The foot of a gait trainer's leg hangs on a free ankle joint. In the swing phase its toe must rise by itself, or it drags on the floor; a spring at the joint does this.

- It sits round a 14 mm axle, between the fork's face and a cap roof 14.5 mm away. The cap's inner radius is 19 mm.
- Two 5 mm pins take its ends, both 15 mm from the axis. They stand 13.5 mm out of the fork's face. One is fixed to the shank, the other to the foot. With the toe fully up they are 160° apart round the axle.
- From there the foot turns down by up to 35°, which moves the pins further apart.
- Torque: about 0.45 N m with the toe up, about 1.9 N m after 20°.
- It moves at every step.
- The same spring fits left and right; 200 a year.

The torque must rise by 1.45 N m in 20°, or 0.073 N m per degree, within 14.5 mm of height. A torsion spring wound from round wire fits straight onto the axle.

I choose 3 mm spring steel wire at 18 mm mean diameter. With 3.25 turns, and a little for the legs, the rate is 206,000 x 3⁴ / (64 x 18 x 3.39) = 4,270 N mm per radian, or 0.075 N m per degree.

The pitch of 3.15 mm keeps the turns just apart, and the coil is 13.2 mm high. The bore is 15 mm. Turning the foot down winds the spring tighter, and after 35° at least 14.3 mm is left, so it never grips the axle. It does bear on one side of it: both pins push the coil that way, with some 250 N at 1.9 N m, so the axle is greased there.

Both ends run out straight for 12 mm and lie against the inner side of their pins, so the spring needs no hooks and goes in from outside, wound up by 11°.

The program draws the spring in its free shape, with 1,169° of wrap. With 1,180° its ends would just touch the pins with the toe up: it would give nothing there, and only about 1.1 N m after 20°. Of the 11° between the two, about 5° go into the play on the axle, and the other 6° x 0.075 give the 0.45 N m.

Nominal bending stress is about 720 MPa at 1.9 N m and 1,130 MPa at the lower end of the swing. That calls for high-strength spring wire and a life test. A film of grease protects the bare steel.

The part in build123d (millimetres):

```python
"""Ankle spring in its free shape; it is wound up by 11 degrees to go in with the toe fully up.

Z is the axle's axis, and Z = 0 the middle of the first wire, 1.5 above the coil's underside.
"""

import math
from build123d import *

ANKLE_UP = 20
ANKLE_PIN_R = 15
SPRING_WIRE = 3
SPRING_R = 9
SPRING_PITCH = 3.15
SPRING_LEG = 12
SPRING_FREE = -11  # degrees of wrap, against a spring whose ends just touch the pins with the toe up
SPRING_LAG = math.degrees(math.acos((SPRING_R + SPRING_WIRE / 2 + 2.5) / ANKLE_PIN_R))
SPRING_WRAP = 3 * 360 + 180 - ANKLE_UP - 2 * SPRING_LAG + SPRING_FREE


def polar(r, angle, centre=(0, 0)):
    return centre[0] + r * math.cos(math.radians(angle)), centre[1] + r * math.sin(math.radians(angle))


with BuildPart() as p:
    with BuildLine():
        coil = Helix(SPRING_PITCH, SPRING_PITCH * SPRING_WRAP / 360, SPRING_R)
    with BuildSketch(Plane(coil @ 0, z_dir=coil % 0)):
        Circle(SPRING_WIRE / 2)
    sweep(is_frenet=True)
    for end, heading in zip(p.faces().filter_by(GeomType.PLANE).sort_by(Axis.Z), (-90, SPRING_WRAP + 90)):
        extrude(end, SPRING_LEG, dir=polar(1, heading))

result = p.part
```
